Three thin blades swing freely under a mower's disc, each on one screw. The owner changes them from below, so the screws come out every few weeks in season. The datum is the disc's underside.

- Blade: 0.6 mm thick with a 6.3 mm hole. It weighs 2.5 g, and its centre of mass runs 84 mm from the disc's axis at 2,800 rpm.
- Disc: plastic, with a brass M4 insert 6 mm long, flush with the underside. The hole goes on for 2 mm above it.
- A guard's edge lies 7.2 mm below the datum. Nothing may hang lower.
- The tightened screw must never pinch the blade.
- Wet grass and sap surround it.

Yearly need: 150,000.

The blade pulls outward with 0.0025 x 293² x 0.084 = 18 N, so freedom and easy removal matter more than strength.

A 6 mm shoulder, 1.2 mm long, seats on the disc. It leaves the 0.6 mm blade 0.6 mm of room in height and 0.3 mm in its hole, however hard the screw is tightened. A short relief, 3.1 mm in diameter, follows the shoulder so that the thread's run-out can't hold it off its seat. Bending there is about 18 x 0.9 / 2.9 = 6 MPa.

The thread ends 7 mm above the disc's underside, past the end of the insert, and so engages 4.9 mm of it. The head is 9 mm across, which overlaps the blade's hole by more than 1 mm all round, and 2.8 mm high. It ends 4 mm below the disc, safely above the guard's edge. A 3 mm hex socket suits a common key.

Stainless 304 resists sap and water. At 150,000 a year the screw is cold-headed, with relief and thread rolled, so no metal is cut away.

A plain thread could shake loose at 2,800 rpm and throw its blade, so the screw has a nylon locking patch. It lies from 2 to 5 mm above the disc's underside, within the 4.9 mm that the insert engages. The patch isn't drawn; a note at the head of the program gives its place, and the order for the screws must name it. The patch wears each time the screw comes out, so new screws go in with new blades.

The part in CadQuery (millimetres):

```python
"""Blade screw. M4; its shoulder leaves the blade free, and the relief lets the shoulder seat.

z = 0 is the head's upper face, 1.2 below the disc's underside, and the thread points up.
A nylon locking patch, which isn't drawn, covers the thread from z = 3.2 to 6.2.
"""

import math

import cadquery as cq

DISC_UNDER = 1.2

BLADE_SCREW_HEAD, BLADE_SCREW_SHOULDER, BLADE_SCREW_THREAD, BLADE_SCREW_SOCKET, BLADE_SCREW_RELIEF = (9, 2.8), 6, 7, (3, 2), (3.1, 1.1)

head, height, tip = BLADE_SCREW_HEAD[0] / 2, BLADE_SCREW_HEAD[1], DISC_UNDER + BLADE_SCREW_THREAD
shoulder, neck, start = BLADE_SCREW_SHOULDER / 2, BLADE_SCREW_RELIEF[0] / 2, DISC_UNDER + BLADE_SCREW_RELIEF[1]

screw = (
    cq.Workplane("XZ")
    .moveTo(0, -height)
    .lineTo(head - 1, -height)
    .tangentArcPoint((head, 1 - height), relative=False)
    .lineTo(head, 0)
    .lineTo(shoulder, 0)
    .lineTo(shoulder, DISC_UNDER)
    .lineTo(neck, DISC_UNDER)
    .lineTo(neck, start)
    .lineTo(2, start)
    .lineTo(2, tip - 0.4)
    .lineTo(1.6, tip)
    .lineTo(0, tip)
    .close()
    .revolve(360, (0, 0, 0), (0, 1, 0))
)
socket = (
    cq.Workplane("XY")
    .workplane(offset=-height)
    .polygon(6, BLADE_SCREW_SOCKET[0] / math.cos(math.pi / 6))
    .extrude(BLADE_SCREW_SOCKET[1])
)

result = screw.cut(socket)
```
